Two small servo motors lie side by side in a robot's wrist, axes 42 mm apart, each driving its own belt. Each needs a mount that lets it slide to tension the belt.

Datum: one motor's axis, x toward the driven shaft, y away from the other motor.
- Motor: 30 mm pilot, two M3 clearance holes opposite each other on 45 mm at 45°, lugs that reach 20.3 mm to each side.
- The motors hang through an opening that spans 23 mm before and behind the axes.
- The seat round it is the floor of a pocket, whose walls stand 32.1 mm behind the axes, 36 mm before them and 20.5 mm to the outer side of each.
- M3 threads round it at (−27, ±8) and (28, 13). The second motor's pattern is the mirror image.
- Slide: 2 mm either way along x.
- The nearest belt edge runs 5 mm above the seat.
- Belt load about 95 N.
- Dry, enclosed.
- 400 a year, preferably one part number.

There are 5 mm between seat and belt, and the plate must bridge a 46 mm opening and hold threads. Steel does this at 3 mm; M3 threads in aluminium that thin would strip sooner. It is laser-cut, then drilled and tapped.

The plate is 64 × 40.6 mm. Its width just covers the motor's lugs, and at 42 mm between axes leaves 1.4 mm between the two plates.

Three slots allow 2 mm of travel either way. The two at the rear run out through the edge, as a closed end would lie 0.7 mm beyond it, and the front one is closed. The plate is set on its seat first, and its three screws go in after it. The pilot hole is 30.2 mm.

The rear edge lies 30 mm behind the axis, 2.1 mm from the pocket's wall, so the plate can use all of that travel. At 31 mm it would meet the wall after 1.1 mm, 0.9 mm short on the side that tightens the belt.

One part serves both motors, because the second is simply turned over. For that the plate has four motor threads on the 45 mm circle, of which each motor uses two. Zinc plating is enough inside a closed wrist.

The model, in FreeCAD:

```python
"""Wrist motor plate."""

import math

import FreeCAD as App
import Part
from FreeCAD import Vector

CLEAR = {3: 3.4, 4: 4.5, 5: 5.5, 6: 6.6, 8: 9, 10: 11}


def ring(pcd, count, first=0):
    angles = [math.radians(first + 360 * k / count) for k in range(count)]
    return [Vector(pcd / 2 * math.cos(a), pcd / 2 * math.sin(a), 0) for a in angles]


SMALL_MOTOR = {"pcd": 45, "screw": 3, "pilot": 30}
SLIDE = 2
PLATE_T = 3
PLATE_SIZE = (-30, 34, 20.3)  # rear edge, front edge, half height
PLATE_SLOTS = [(-27, -8), (-27, 8), (28, 13)]  # the screws' places from the first motor's axis; the second motor's plate lies the other way up


def drilled(shape, places, d, depth):
    """Cuts plain holes, or threads that go right through."""
    return shape.cut([Part.makeCylinder(d / 2, depth, at) for at in places])


def slotted(shape, places, m, travel):
    """Cuts slots through a plate, in which screws slide either way."""
    r = CLEAR[m] / 2
    slots = []
    for at in places:
        a = at + Vector(-travel, -r, -10)
        b = at + Vector(travel, -r, -10)
        c = at + Vector(travel, r, -10)
        d = at + Vector(-travel, r, -10)
        outline = Part.Wire([
            Part.LineSegment(a, b).toShape(),
            Part.Arc(b, at + Vector(travel + r, 0, -10), c).toShape(),
            Part.LineSegment(c, d).toShape(),
            Part.Arc(d, at + Vector(-travel - r, 0, -10), a).toShape(),
        ])
        slots.append(Part.Face(outline).extrude(Vector(0, 0, 20)))
    return shape.cut(slots)


def motor_holes(motor, count):
    """The screw holes in a motor's face."""
    return ring(motor["pcd"], count, 45)


rear, front, half = PLATE_SIZE
mount = Part.makeBox(front - rear, 2 * half, PLATE_T, Vector(rear, -half, 0))
mount = mount.makeFillet(6, [e for e in mount.Edges if e.BoundBox.ZLength > PLATE_T / 2])
mount = mount.cut(Part.makeCylinder(SMALL_MOTOR["pilot"] / 2 + 0.1, PLATE_T))
mount = slotted(mount, [Vector(x - 2, y, 0) for x, y in PLATE_SLOTS if x < 0], 3, SLIDE + 2)  # open to the rear edge
mount = slotted(mount, [Vector(x, y, 0) for x, y in PLATE_SLOTS if x > 0], 3, SLIDE)
mount = drilled(mount, motor_holes(SMALL_MOTOR, 4), SMALL_MOTOR["screw"], PLATE_T)

result = mount
Part.show(result)
```
